A lifting mast stands on the floor frame of a harvesting robot and needs a foot, 30 a year. Datum: the cabinet's rear face (x = 0) and the mast's mid-plane (y = 0).

The mast is a 20 × 60 mm slotted profile from x = 5 to 25, with core holes at x = 15, y = 0 and ±20. The frame below offers two 20 mm wide slotted cross members, centred at x = 35 and 100. Behind the mast stands the angle that carries the lift motor: M5 screws at x = 50 and 66, y = ±33, and 4 mm dowels at x = 58, y = ±20. The motor must stay square to the belt.

The belt, at x = 56.5, pulls the motor up with 360 N at peak, and the mast is pushed down by up to twice as much. Nothing may stand in front of x = 0. The air is humid.

Mast and lift motor pull against each other through the belt, so I put both on one plate and keep that force out of the frame. The plate is 8 mm 6061-T6, 110 × 100 mm, cut by laser, then drilled, tapped, reamed and anodised.

The pull acts about 41 mm from the mast: 360 × 0.041 = 15 N m. Across the plate at the mast's screws, less their three 5.5 mm holes, that bends it by about 17 MPa. The thickness also gives the motor's M5 screws 8 mm of thread.

The mast is screwed on from below through three 5.5 mm holes. They lie in front of the first cross member, so their heads hang free. Four more holes at y = ±40 hold the plate to the cross members. The two dowel holes are reamed 0.02 mm under size, so the pins stay in the plate when the motor comes off.

CAD program (CadQuery, mm):

```python
"""Mast foot. The cabinet's rear face, x = 0 in the brief, lies at x = 180 here; z = 0 is the plate's underside."""

import cadquery as cq

SIDES = (-1, 1)
CLEAR = {2: 2.4, 2.5: 2.9, 3: 3.4, 4: 4.5, 5: 5.5, 6: 6.6}  # ISO 273, medium
TIGHT = 0.02
BAR = 20
FOOT_CROSS_X = (215, 280)
CABINET = 180
MAST_X = 185
FOOT = 8
FOOT_SCREW_Y = 40
LIFT_FEET, LIFT_DOWELS = [(x, s * 33) for x in (230, 246) for s in SIDES], [(238, s * 20) for s in SIDES]

SPINE_CORES = [(0, k * BAR) for k in (-1, 0, 1)]

foot = (
    cq.Workplane("XY", origin=(CABINET, 0, 0))
    .box(FOOT_CROSS_X[1] + 10 - CABINET, 2 * (FOOT_SCREW_Y + 10), FOOT, centered=(False, True, False))
    .edges("|Z")
    .fillet(5)
    .faces(">Z")
    .workplane(origin=(0, 0, FOOT))
    .pushPoints([(x, s * FOOT_SCREW_Y) for x in FOOT_CROSS_X for s in SIDES])
    .hole(CLEAR[5])
    .pushPoints([(MAST_X + BAR / 2, y) for _, y in SPINE_CORES])
    .hole(CLEAR[5])
    .pushPoints(LIFT_FEET)
    .hole(5)
    .pushPoints(LIFT_DOWELS)
    .hole(4 - TIGHT)
)

result = foot
```
